A drive cage fills a spare power supply bay in a server and sticks out 22 mm behind it. This part closes the top and sides of the cage's rear end, from 58 mm inside the server's rear edge to the end of the overhang. The bay is 87.2 mm wide and its roof is 38.8 mm above the server's floor; the whole cage slides in from behind. The cage's side wings are 84 mm apart outside, with M3 threads 50 mm inside the rear edge and 19 mm above the floor. On the left, a further screw comes through the server's wall into the cage 38 mm inside the edge, at the same height. Warm air from the drives must get out. The yearly need is 3,000.

The lid is a U of 1 mm galvanised steel, 80 mm long, that fits over the wings. It is 86 mm wide outside and its top is 38.5 mm above the floor, which leaves 1.2 mm across the bay and 0.3 mm under the roof.

With so little room no screw head may stand out. Each side therefore has a countersink for a flush M3 screw into the wing. The left side also has a plain 3.4 mm hole that lets the server's own screw through to the cage.

In the part of the top that overhangs, 42 vents of 4.5 x 4.4 mm let air out, about 830 mm² in all. Inside the bay they would mostly face the roof and do little.

Turret punching suits the vents and countersinks at this volume, and two brake bends finish it.

CAD program (CadQuery, mm):

```python
"""Cage lid. Closes the top and the sides of the cage's overhang.

x runs from the cage's middle to the right, as seen from the server's front.
y runs back, with the server's rear edge at 886. z runs up, with the top of the server's floor at 1.
"""

from math import atan, degrees
import cadquery as cq

T = 1
M3 = 3
M3_CLEAR = 3.4
SINK_D = 5.6
SINK_H = 0.75
DEPTH = 886
PSU_H = 38.5
OVERHANG = 22
CAGE_W, CAGE_TOP, WING_Y = 86, T + PSU_H, 828
LID_SCREW_Y = 836
CAGE_SCREW_Y = 848
CAGE_SCREW_Z = 20
REAR_VENT = (4.5, 4.4)
REAR_VENT_PITCH = (5.5, 5.4)
SIDES = (1, -1)
BASE = (True, False, False)
BACK = (0, 1, 0)

SINK_ANGLE = 2 * degrees(atan((SINK_D - M3) / 2 / SINK_H))

end = DEPTH + OVERHANG
length, height = end - WING_Y, CAGE_TOP - 2 * T

# Sheet bent with an inside radius of one thickness.
inside = (
    cq.Workplane("XY", origin=(0, WING_Y, 2 * T))
    .box(CAGE_W - 2 * T, length, height - T, centered=BASE)
    .edges("|Y and >Z")
    .fillet(T)
)
lid = (
    cq.Workplane("XY", origin=(0, WING_Y, 2 * T))
    .box(CAGE_W, length, height, centered=BASE)
    .edges("|Y and >Z")
    .fillet(2 * T)
    .cut(inside)
)

cage_screw = (
    cq.Workplane("YZ", origin=(-CAGE_W / 2, 0, 0))
    .moveTo(CAGE_SCREW_Y, CAGE_SCREW_Z)
    .circle(M3_CLEAR / 2)
    .extrude(T)
)
lid = lid.cut(cage_screw)

for s in SIDES:
    sink = cq.Plane(origin=(s * CAGE_W / 2, LID_SCREW_Y, CAGE_SCREW_Z), xDir=BACK, normal=(s, 0, 0))
    lid = (
        lid.copyWorkplane(cq.Workplane(sink))
        .pushPoints([(0, 0)])
        .cskHole(M3_CLEAR, SINK_D, SINK_ANGLE, depth=2 * T)
    )

# A field of vents through the top.
vents = (
    cq.Workplane("XY", origin=(0, DEPTH + OVERHANG / 2, CAGE_TOP - 1.5 * T))
    .rarray(*REAR_VENT_PITCH, 14, 3)
    .rect(*REAR_VENT)
    .extrude(2 * T)
)
lid = lid.cut(vents)

result = lid
```
